Each leg of a clockwork toy is swung by one of these; 4,000 are needed a year.

- Datum: the leg's hip axis; y back, z up.
- Hip: a 2.4 mm journal passes through at (0, 0).
- Crank: its axis is at (13.24, 13.83), fixed in the body. A brass pin 1.6 mm thick circles it at a radius of 2.4 mm and must swing the leg 7.2° each way.
- Leg: thin sheet, lying flat against this part. Two 1.5 mm rivets join them, at (1, 5.5) and (6, 5.5). The leg is open at the top, 8.5 mm above the axis.
- Room: the torso's back wall is 20.2 mm behind the axis.
- Load: 7 N from the pin in mid-stroke, when the key is forced while the feet are held.
- Greased, indoors, out of sight.

A slot turns the pin's circle into a swing without a connecting rod and its extra joint. It points from the hip to the crank's axis, 19.15 mm away, which gives asin(2.4/19.15) = 7.2° each way.

The pin moves 2.4 mm along the slot to each side of its middle. I add 0.5 mm at each end, so it never strikes, which makes the slot 7.6 mm long. Its width of 1.8 mm leaves the pin 0.2 mm. The arm is 5 mm wide, with 1.6 mm of metal beside the slot. At full swing its tip stays 0.6 mm from the back wall.

It is blanked from 0.5 mm steel sheet, twice the thickness of the leg's. At the outer rivet hole, 7 N × 13.4 mm gives about 47 MPa. The hip hole is 2.5 mm, so the lever also backs up the leg's thin wall on the journal. It is tumbled and zinc plated.

CAD program (CadQuery, mm):

```python
"""Leg lever."""

import math
import cadquery as cq

SIDES = (1, -1)  # back, front
RIVET_HOLE = 1.6
PLAY = 0.1
HIP_Z = 60
HIP_Y = -3.5
HIP_BORE = 2.5
LEVER_T = 0.5
LEVER_W = 5
LEVER_RIM = 2.4
LEVER_RIVET_Y = 2.5
LEVER_RIVET_Z = 5.5
SLOT_OVERRUN = 0.5


def polar(radius, angle, centre=(0, 0)):
    return centre[0] + radius * math.cos(math.radians(angle)), centre[1] + radius * math.sin(math.radians(angle))


ARBOR_AT = (-4, 76.5)
MAIN_MODULE, MAIN_TEETH, CRANK_TEETH = 0.5, 48, 8
CRANK_WAY = -11
CRANK_AT = polar(MAIN_MODULE * (MAIN_TEETH + CRANK_TEETH) / 2, CRANK_WAY, ARBOR_AT)
LEVER_L = math.dist(CRANK_AT, (HIP_Y, HIP_Z))
LEVER_WAY = math.degrees(math.atan2(CRANK_AT[1] - HIP_Z, CRANK_AT[0] - HIP_Y))
THROW = 2.4
CRANK_PIN_D = 1.6

LEVER_RIVETS = [(s * LEVER_RIVET_Y, HIP_Z + LEVER_RIVET_Z) for s in SIDES]

rivets = [(y - HIP_Y, z - HIP_Z) for y, z in LEVER_RIVETS]
reach = LEVER_L + THROW + SLOT_OVERRUN

plate = (
    cq.Workplane("YZ")
    .polyline([(0, 0), *rivets])
    .close()
    .offset2D(LEVER_RIM)
    .extrude(LEVER_T / 2, both=True)
)
arm = (
    cq.Workplane("YZ")
    .pushPoints([polar(reach / 2, LEVER_WAY)])
    .slot2D(reach + LEVER_W, LEVER_W, LEVER_WAY)
    .extrude(LEVER_T / 2, both=True)
)
pin_w = CRANK_PIN_D + 2 * PLAY
crank_slot = (
    cq.Workplane("YZ")
    .pushPoints([polar(LEVER_L, LEVER_WAY)])
    .slot2D(2 * (reach - LEVER_L) + pin_w, pin_w, LEVER_WAY)
    .extrude(LEVER_T, both=True)
)
hip_hole = cq.Workplane("YZ").circle(HIP_BORE / 2).extrude(LEVER_T, both=True)
rivet_holes = cq.Workplane("YZ").pushPoints(rivets).circle(RIVET_HOLE / 2).extrude(LEVER_T, both=True)

result = plate.union(arm).cut(crank_slot).cut(hip_hole).cut(rivet_holes)
```
